- For the top of a plasma cleaner cabinet: a cover over the RF generator and mains wiring, which also carries the signal tower. Things dropped or spilt on top must not fall in.
- Frame: a level rim of steel tubes, 40 mm wide with 2 mm walls, 685 mm across and 828 mm front to back outside. Datum: the middle of its front edge. A front skin stands against that edge and rises 2 mm above the tubes.
- Signal tower: middle 183 mm right and 78 mm back. Its foot is 74 mm square, with a 20 mm hole for the leads and four M4 threads, 4 mm deep, on a 50 mm square. It is screwed on from inside the cabinet.
- Load: the tower is 264 mm high and may be knocked at its top with 50 N.
- 60 a year, for indoor use.

A tube rim already supports all four edges, so the roof needs no folds. It is a flat sheet of DC01, 685 x 828 x 2 mm, laser-cut. It is welded to the rim from inside, which keeps the outside clean, and coated with the frame. Sheet and tube walls are equally thick, so they heat evenly in the weld.

The only openings are those for the tower, and its 74 mm foot covers them all. The leads pass through a 30 mm hole. That is wider than the 20 mm hole in the foot, so the leads never touch the sheet's cut edge.

The sheet alone keeps out what is dropped, but not what is spilt. Under a bare foot, liquid can creep 10 mm to the screw holes and drip on the mains wiring. The front skin ends level with the roof, so a bare seam between them is open at the top too. Two unbroken beads of sealant, laid after coating, therefore close both ways in: one under the foot, round all five holes, and one over the whole 685 mm of the front seam. The foot's screws squeeze the first bead flat, and whoever takes the tower off must lay it afresh.

Four 4.5 mm holes on a 50 mm square take the M4 screws. Through 2 mm of sheet, a 6 mm screw uses the full 4 mm of thread in the foot. A knock of 50 N at 264 mm makes 13 N·m, or about 130 N on each of two screws.

The part in FreeCAD (millimetres):

```python
"""Roof, origin in the middle of its underside; the frame's front edge is at y = -414.

TOWER_AT and FRAME_Y count from the front skin's face, 2 mm in front of that edge.
After coating, sealant goes under the tower's foot, round all five holes, and over the whole front seam.
"""

import FreeCAD as App
import Part
from FreeCAD import Vector

BOTH = (-1, 1)
CLEAR = {3: 3.4, 4: 4.5, 5: 5.5, 6: 6.6, 8: 9}
WIDTH = 685
DEPTH = 830
SKIN = 2
FRAME_Y = (SKIN + DEPTH) / 2
TOWER_AT = (183, 80)
TOWER_HOLES = 50


def corners(a, b, u=0, v=0):
    """The corners of a rectangle a x b about (u, v)."""
    return [(u + i * a / 2, v + j * b / 2) for j in BOTH for i in BOTH]


tower = (TOWER_AT[0], TOWER_AT[1] - FRAME_Y)
roof = Part.makeBox(WIDTH, DEPTH - SKIN, SKIN, Vector(-WIDTH / 2, -(DEPTH - SKIN) / 2, 0))
# wider than the hole in the tower's foot, which keeps the leads off its edge
roof = roof.cut(Part.makeCylinder(30 / 2, SKIN, Vector(*tower, 0)))
for x, y in corners(TOWER_HOLES, TOWER_HOLES, *tower):
    roof = roof.cut(Part.makeCylinder(CLEAR[4] / 2, SKIN, Vector(x, y, 0)))

result = roof
Part.show(result)
```
